Design the washable wiping cover for one turning pad of a window robot. It goes over a plastic ring and comes off by hand.

Datum: the ring's underside, on the pad's axis. The ring is 138 mm across, its lower edge rounded by 3 mm. Above its widest part it draws in to ribs whose tops are 15.4 mm up. Inside those stands an upright skirt 113 mm across. Thirty pimples, 0.8 mm high, grip the cover from within. The body's floor passes 19.5 mm above the datum. The neighbouring pad turns 146 mm away, centre to centre, and the two must not touch.

The pad turns at 65 rpm with 1.5 N m. A fan draws air through the cover at 3.45 kPa. It works dry or damp. We need 120,000 a year with the robots, two on each.

The fabric has to wipe, seal at the rim and still let air through its middle, so I use microfibre terry, cut as a round, shaped over the ring and hemmed.

With 3 mm of thickness the pad becomes 144 mm across, which leaves 2 mm to its neighbour. The hem folds in over the ribs to an opening of 115 mm, well inside the 138 mm ring, so the cover cannot slide off while it turns. At 1.5 N m the rim drags with about 1.5 / 0.064 = 23 N.

The top of the hem is 18.5 mm above the datum, 1 mm under the passing floor. Its inner edge is rounded by 2.9 mm to make room for a sewn-in elastic cord.

The model, in CadQuery:

```python
"""Cloth. Z = 0 is its wiping face, 3 mm below the ring's underside."""

import cadquery as cq

PAD_R, CLOTH_T, HEM_R = 72, 3, 57.5
CLOTH_OUT = [(0, 0), (PAD_R, 0, 6), (PAD_R, 14.4, 11), (63, 21.5, 6), (HEM_R, 21.5)]
CLOTH_IN = [(0, CLOTH_T), (PAD_R - CLOTH_T, CLOTH_T, 3), (PAD_R - CLOTH_T, 12.95, 8), (61.96, 18.5, 3), (HEM_R, 18.5, 2.9)]


def outline(corners):
    """A closed sketch through (u, v) or (u, v, corner radius)."""
    points = [c[:2] for c in corners]
    sketch = cq.Sketch().polygon([*points, points[0]])
    for u, v, radius in (c for c in corners if len(c) == 3):
        sketch.reset().vertices(cq.selectors.NearestToPointSelector((u, v, 0))).fillet(radius)
    return sketch.reset()


# a sewn bonnet of terry, drawn smooth and without its gathers
cloth = (
    cq.Workplane("XZ")
    .placeSketch(outline([*CLOTH_OUT, *CLOTH_IN[::-1]]))
    .revolve(360, (0, 0, 0), (0, 1, 0))
)

result = cloth
```
